One bracket must hold all the nose sensors of an indoor delivery robot in line with each other, and come out forward with them for service. 3,000 a year.

Datum: floor, robot centreline, y forward from the drive wheels' axles.
- Mount: a steel bridge with its top at z = 99 and M4 threads at (±60, 197).
- Lidar, 190 g: 60 mm square base at z = 178, centred on (0, 193), four M3 on a 44 mm square from below, plug at its rear.
- Two cameras, backs at y = 230, centred on x = ±66.5, z = 199.
- Two ultrasonic units, backs at y = 230, centred on x = ±118, z = 157.

Cameras and ultrasonic units each have two M3 threads 38 mm apart, level, and a plug in the middle of the back. A chassis plate at z = 186 to 190 ends at y = 206, with a notch 108 mm wide for the lidar. The lead of the collision strip, low on the nose, passes forward through the middle of the bracket at about z = 134. Expect 3 g jolts at lift thresholds.

All the seats lie in two directions, level and upright, so one sheet can carry them and their alignment comes from a single cut blank. I use 2 mm DC01 steel, laser cut, bent and zinc plated.

An upright plate has its front face at y = 230. Its foot turns back onto the bridge, and a shelf turns back at z = 178 for the lidar. Slots beside the shelf free its bend, and the plate rises past it on both sides to hold the cameras. Lower wings carry the ultrasonic units.

In a 3 g jolt the lidar weighs 5.6 N, 35 mm behind the plate. On a shelf 66 mm wide and 2 mm thick that gives 4.5 MPa, so no gussets are needed.

Openings of 20 × 13 mm let the plugs through behind each camera and ultrasonic unit. One of 50 × 28 mm in the middle passes the collision strip's lead. Two 10 mm holes in the foot pass a driver up to the lidar's front screws, which the foot would otherwise cover.

The part in CadQuery (millimetres):

```python
"""Sensor bracket."""

import math
import cadquery as cq

WINDOW_X = 70
CAMERA_Z = 199
CAMERA_X = WINDOW_X - 3.5  # inboard of the middle of the camera's window in the nose cover, so that the outer lens looks 60 degrees outward past the window's end
SONAR_X = 118
SONAR_Z = 157
CASTER_H = 96
BRIDGE_T = 3
BRIDGE_TOP = CASTER_H + BRIDGE_T
SENSOR_T, SENSOR_Y = 2, 230  # sensor bracket
SENSOR_SCREWS = [(60, 197)]
LIDAR_Y = 193
LIDAR_Z = 178
LIDAR_BASE = 60
LIDAR_HOLES = 44
SIDES = (1, -1)


def pairs(points):
    """The points and their mirror images across x = 0."""
    return [(s * p[0], *p[1:]) for p in points for s in SIDES if s > 0 or p[0]]


def whole(half):
    """A symmetric outline from its right half."""
    return [*half, *((-p[0], *p[1:]) for p in reversed(half) if p[0])]


t, low, back = SENSOR_T, BRIDGE_TOP, SENSOR_Y - SENSOR_T
shelf, foot = LIDAR_BASE / 2 + 3, SENSOR_SCREWS[0][0] + 12

# upright plate: corners (x, z, radius)
corners = whole([
    (shelf, LIDAR_Z, 0),
    (shelf, LIDAR_Z - 10, 1.5),
    (shelf + 4, LIDAR_Z - 10, 1.5),
    (shelf + 4, CAMERA_Z + 12, 3),
    (CAMERA_X + 28, CAMERA_Z + 12, 3),
    (CAMERA_X + 28, SONAR_Z + 14, 5),
    (SONAR_X + 30, SONAR_Z + 14, 3),
    (SONAR_X + 30, SONAR_Z - 14, 3),
    (foot, low + 20, 5),
    (foot, low, 0),
])
bracket = (
    cq.Workplane("XZ", origin=(0, back, 0))
    .polyline([(x, z) for x, z, _ in corners])
    .close()
    .extrude(-t)
)
for radius in (1.5, 3, 5):
    spots = [(x, z) for x, z, r in corners if r == radius]
    bracket = (
        bracket.edges("|Y")
        .filter(lambda e: any(math.hypot(e.Center().x - x, e.Center().z - z) < 0.01 for x, z in spots))
        .fillet(radius)
    )

# lidar shelf and foot
shelf_y, foot_y = LIDAR_Y - LIDAR_BASE / 2, SENSOR_SCREWS[0][1] - 9
bracket = bracket.union(
    cq.Workplane("XY", origin=(0, shelf_y, LIDAR_Z - t))
    .box(2 * shelf, SENSOR_Y - shelf_y, t, centered=(True, False, False))
).union(
    cq.Workplane("XY", origin=(0, foot_y, low))
    .box(2 * foot, SENSOR_Y - foot_y, t, centered=(True, False, False))
)

# bends of one thickness inside
for outer, inner in ((LIDAR_Z, LIDAR_Z - t), (low, low + t)):
    bracket = bracket.edges(cq.selectors.NearestToPointSelector((0, back, inner))).fillet(t)
    bracket = bracket.edges(cq.selectors.NearestToPointSelector((0, SENSOR_Y, outer))).fillet(2 * t)

# holes in the foot
foot_plane = cq.Workplane("XY", origin=(0, 0, low))
bracket = bracket.cut(foot_plane.pushPoints(pairs(SENSOR_SCREWS)).circle(4.5 / 2).extrude(t))
bracket = bracket.cut(
    foot_plane.pushPoints(pairs([(LIDAR_HOLES / 2, LIDAR_Y + LIDAR_HOLES / 2)])).circle(10 / 2).extrude(t)
)  # the driver's way

# holes in the shelf
bracket = bracket.cut(
    cq.Workplane("XY", origin=(0, LIDAR_Y, LIDAR_Z))
    .rarray(LIDAR_HOLES, LIDAR_HOLES, 2, 2)
    .circle(3.4 / 2)
    .extrude(-t)
)

# screw holes and windows in the plate
sensors = [(CAMERA_X, CAMERA_Z), (SONAR_X, SONAR_Z)]
front = cq.Workplane("XZ", origin=(0, SENSOR_Y, 0))
bracket = (
    bracket.cut(
        front.pushPoints(pairs([(x + s * 19, z) for x, z in sensors for s in SIDES]))
        .circle(3.4 / 2)
        .extrude(t)
    )
    .cut(front.pushPoints(pairs(sensors)).rect(20, 13).extrude(t).edges("|Y").fillet(3))
    .cut(front.center(0, low + 32).rect(50, 28).extrude(t).edges("|Y").fillet(8))
)

result = bracket
```
